- Keeps a free-rolling steel ball in the nose of a toy car when the car is lifted.
- Datum: the floor under the ball's centre.
- Ball: 12.7 mm, 8.4 g. It bears upward on a pad at 12.7 mm, so the cage doesn't carry the car.
- Support above: a flat floor from 12.9 to 14.3 mm high. It has two windows, at left and right, each 4.4 mm wide and running from radius 5.3 to 7.85 mm.
- A locating ring under that floor is 15.7 mm across inside and 1.2 mm deep.
- Stay at least 2.5 mm above the ground.
- Fitted by hand from below, after the ball, with no tools or glue.
- Dust and fluff from classroom floors.
- 20,000 a year.

The ball rubs on the cage as it rolls, and the cage must snap in, so it is moulded in acetal.

It is a cup with 1.2 mm walls and 0.15 mm of clearance round the ball. The wall curves in below the ball's middle to an opening of 11.4 mm, which a 12.7 mm ball can't pass. The lip ends 3.2 mm above the ground.

Two hooks are slit free of the cup from 7 mm up, which gives them 7.5 mm to bend. Their barbs overlap the window edges by 0.45 mm. Each hook is curved like the cup, which puts its inner corners 0.84 mm from the neutral axis at the root, so the strain there is about 3 x 0.84 x 0.45 / 7.5² = 2.0%. Acetal takes that. The barbs sit 0.25 mm above the support's floor when the rim seats, so they always spring out.

The cup is narrower below the barbs, so a plain two-part mould forms their undersides without side slides.

The model, in CadQuery:

```python
"""Ball cage."""

import math
import cadquery as cq

DRAFT = 0.6  # degrees, on the mouldings' deep walls
LEAN = math.tan(math.radians(DRAFT))
BALL_D = 12.7
NOSE_FLOOR_Z = 12.9
NOSE_WALL = 1.4
CAGE_PLAY, CAGE_WALL, CAGE_Z = 0.15, 1.2, 3.2
CAGE_R = BALL_D / 2 + CAGE_PLAY + CAGE_WALL
HOOK_W, HOOK_H, HOOK_BARB, HOOK_ROOT = 4, 1.8, 0.6, 7
HOOK_PLAY = 0.25  # past the barbs when the cup's rim seats, so that they always spring out
HOOK_Z = NOSE_FLOOR_Z + NOSE_WALL + HOOK_PLAY


def hook_slits(reach):
    """What is taken from the cage to leave two hooks, slit free of the cup."""
    top = HOOK_Z + HOOK_H
    return (
        cq.Workplane("XZ")
        .polyline([
            (HOOK_W / 2 + 0.1, HOOK_ROOT),
            (HOOK_W / 2 + 1.1, HOOK_ROOT),
            (HOOK_W / 2 + 1.4, NOSE_FLOOR_Z),
            (reach, NOSE_FLOOR_Z),
            (reach, top),
            (HOOK_W / 2 - 0.1, top),
        ])
        .close()
        .extrude(reach, both=True)
        .mirror("YZ", union=True)
    )


r, bore = BALL_D / 2, CAGE_R - CAGE_WALL
flare, top = (HOOK_Z - r) * LEAN, HOOK_Z + HOOK_H
lip = math.asin((r - CAGE_Z) / bore)
lip_r = bore * math.cos(lip)

# cup with a lip under the ball's equator, barbed at the top
cage = (
    cq.Workplane("XZ")
    .moveTo(CAGE_R, r)
    .radiusArc((lip_r + CAGE_WALL, CAGE_Z), CAGE_R)
    .lineTo(lip_r, CAGE_Z)
    .threePointArc((bore * math.cos(lip / 2), r - bore * math.sin(lip / 2)), (bore, r))
    .lineTo(bore + 0.15, top)
    .lineTo(CAGE_R - 0.2, top)
    .lineTo(CAGE_R + HOOK_BARB - 0.05, HOOK_Z + 0.5)
    .lineTo(CAGE_R + HOOK_BARB, HOOK_Z)
    .lineTo(CAGE_R + flare, HOOK_Z)
    .close()
    .revolve(360, (0, 0, 0), (0, 1, 0))
    .cut(hook_slits(CAGE_R + 1))
)

result = cage
```
